Beside the lid of a delivery robot, the fixed roof runs out into a plastic tongue on each flank, only 10.5 mm wide and 2.5 mm thick. A foam seal pushes it up with a few newtons, and hands will pull at it. It needs backing and a hold. Distances are outward from the robot's centre plane, x rearward from its centre, heights from the floor, mm.

- Tongue: from 241.5 to 252 out, ending at x = 41.5. Its outer face rises inward at 42.7° from height 560.
- Tub flange: top at 556, 3 thick, edge at 246.8; it begins at x = −112.
- Shell wall: inner face at 249 at its rim, height 560; below, it leans inward by 1°.
- The roof is lowered ahead of its place and slid 155 back; nothing can be screwed there.
- Rain.
- One each side, 120 a year.

Only 2.1 mm lies between the tub's flange and the shell wall, so the hold must be thin and still stiff: 1 mm stainless steel, laser-cut and bent twice.

The upper leg, about 8 mm long, is bonded under the tongue's slope. An upright web passes down the gap, 0.8 mm from the flange and, since the wall leans, 0.4 mm from the shell at its top and 0.3 mm at its foot. A lip then turns in and reaches nearly 6 mm under the flange, with 0.2 mm of play. Sliding the roof back hooks it in; after that the tongue can't lift.

The strip is 169 mm long, from x = −128 to 41, so it backs the tongue almost to its tip and engages the flange over 153 mm. Its section is the same along its length, so one piece fits either side when turned round.

The part in CadQuery (millimetres):

```python
"""Roof strip. Backs the roof's narrow end beside the lid; it lies inside the shell's rim and hooks under the tub's flange.

y and z are as on the robot; x runs from the strip's middle, which lies at x = -43.5 there.
"""

import math
import cadquery as cq

HALF_W = 252
GLUE = 0.1
CARGO_T = 3
CARGO_Z1 = 560
TUB_T = 3
TUB_Z1 = 556
ROOF_T = 2.5
ROOF_Z = 645
ROOF_W = 320
STRIP_T, STRIP_X0, STRIP_X1, STRIP_LIP, STRIP_LEG = 1, -128, 41, 7, 8
Z = cq.Vector(0, 0, 1)


def bent(line, width, thick):
    """A sheet that is bent to the left along this centre line in y and z; every bend has an inside radius of one thickness."""
    points, left, right = [cq.Vector(*p) for p in line], [], []
    ways = [(b - a).normalized() for a, b in zip(points, points[1:])]
    for k, point in enumerate(points):
        near = ways[max(k - 1, 0):k + 1]
        shift = Z.cross(near[0] + near[-1]) * (thick / 2 / (1 + near[0].dot(near[-1])))
        left.append((point.x + shift.x, point.y + shift.y))
        right.append((point.x - shift.x, point.y - shift.y))
    sheet = cq.Workplane("YZ", origin=(-width / 2, 0, 0)).polyline(left + right[::-1]).close().extrude(width)
    for corners, radius in ((left[1:-1], thick), (right[1:-1], 2 * thick)):
        for y, z in corners:
            sheet = sheet.edges(cq.selectors.NearestToPointSelector((0, y, z))).fillet(radius)
    return sheet


def polar(r, angle):
    return r * math.cos(math.radians(angle)), r * math.sin(math.radians(angle))


ROOF_RISE = ROOF_Z - CARGO_Z1
FLANK_SLOPE = ROOF_RISE / (HALF_W - ROOF_W / 2)
STRIP_Y, STRIP_Z = HALF_W - CARGO_T - 0.4 - STRIP_T / 2, TUB_Z1 - TUB_T - 0.2 - STRIP_T / 2
STRIP_KNEE = CARGO_Z1 + (HALF_W - STRIP_Y) * FLANK_SLOPE - (ROOF_T + GLUE + STRIP_T / 2) * math.hypot(1, FLANK_SLOPE)
STRIP_RUN, STRIP_RISE = polar(STRIP_LEG, math.degrees(math.atan(FLANK_SLOPE)))
STRIP_LINE = [(STRIP_Y - STRIP_LIP, STRIP_Z), (STRIP_Y, STRIP_Z), (STRIP_Y, STRIP_KNEE), (STRIP_Y - STRIP_RUN, STRIP_KNEE + STRIP_RISE)]

result = bent(STRIP_LINE, STRIP_X1 - STRIP_X0, STRIP_T)
```
